- Joins the two half shells of a small rolling barrel from inside, without screws, and passes torque between them.
- Datum: the plane where the shells meet, z along the axle, equal on both sides.
- Shell rims: 46 mm inside, 49.6 mm outside; the inside narrows on a slope from z = ±4.8 outward.
- Each shell has three through windows, 9.4 mm wide, 120 degrees apart, that start 2.6 mm from the joint. One shell's windows stand halfway between the other's.
- Each rim has six notches, 3.4 mm wide and 1.5 mm deep, 60 degrees apart. They face each other, midway between windows.
- A fixed core inside reaches 42.3 mm diameter, and must not be touched.
- Up to 35 mN m; falls from 0.8 m. A rubber skin covers the outside.
- 300,000 a year.

Six barbs hold the shells together and six lugs carry the torque, so neither does the other's work. Polycarbonate has the toughness to snap in and to stay put in a fall.

The ring is 45.7 mm across and 8.8 mm wide, with a wall of 1.2 mm in its middle. Its bore of 43.3 mm leaves 0.5 mm round the core.

Three barbs point to each shell, each about 8.6 mm wide at the catch and standing 0.5 mm out. They catch just behind the window edges and slope on the entry side. Because barbs to the two sides take turns, each mould half can reach under those of the other, and the tool needs no slides.

The lugs are 3 mm wide and 2.8 mm long, half in each rim. At about 23.8 mm radius the full torque is only 35 / 23.8 = 1.5 N, shared among them. They end at 24.6 mm radius, 0.2 mm below the rubber skin.

The part in CadQuery (millimetres):

```python
"""Snap ring."""

import math
import cadquery as cq

DRAFT = 0.5
TAPER = math.tan(math.radians(DRAFT))
CATCH_PLAY = 0.15  # behind the barbs, half of it on each side
CATCH_Z = 2.6
KEYS, KEY_W, KEY_L, KEY_TOP_R = 6, 3, 2.8, 24.6
SNAP_RING_R, SNAP_RING_BORE_R, SNAP_RING_HALF = 22.85, 21.65, 4.4
RING_BARBS, RING_BARB_W, RING_BARB_R = 3, 9, 23.35


def ring_barb_rooms(top):
    """The stretches of the snap ring that carry the barbs of one side, from its middle up to top."""
    return (
        cq.Workplane("XY")
        .polarArray(SNAP_RING_R, 0, 360, RING_BARBS)
        .rect(6, RING_BARB_W)
        .extrude(top, taper=4)
    )


lean, root_r, catch_z = SNAP_RING_HALF * 2 * TAPER, SNAP_RING_R - 0.3, CATCH_Z + CATCH_PLAY / 2
barbs = (
    cq.Workplane("XZ")
    .polyline([
        (root_r, 0),
        (SNAP_RING_R, 0),
        (SNAP_RING_R + lean, catch_z - 0.02),
        (RING_BARB_R, catch_z + 0.2),
        (RING_BARB_R, catch_z + 0.6),
        (SNAP_RING_R - lean, SNAP_RING_HALF),
        (root_r, SNAP_RING_HALF),
    ])
    .close()
    .revolve(360, (0, 0, 0), (0, 1, 0))
    .intersect(ring_barb_rooms(SNAP_RING_HALF))
)
keys = (
    cq.Workplane("XY")
    .polarArray(root_r, 180 / KEYS, 360, KEYS)
    .box(KEY_TOP_R - root_r, KEY_W, KEY_L, centered=(False, True, True))
)
ring = (
    cq.Workplane("XZ")
    .polyline([
        (SNAP_RING_R, 0),
        (SNAP_RING_R - lean, SNAP_RING_HALF),
        (SNAP_RING_BORE_R + lean, SNAP_RING_HALF),
        (SNAP_RING_BORE_R, 0),
        (SNAP_RING_BORE_R + lean, -SNAP_RING_HALF),
        (SNAP_RING_R - lean, -SNAP_RING_HALF),
    ])
    .close()
    .revolve(360, (0, 0, 0), (0, 1, 0))
    # Barbs to the two sides take turns, so that each mould half reaches under those of the other
    .union(barbs)
    .union(barbs.rotate((0, 0, 0), (0, 1, 0), 180))
    .union(keys)
)

result = ring
```
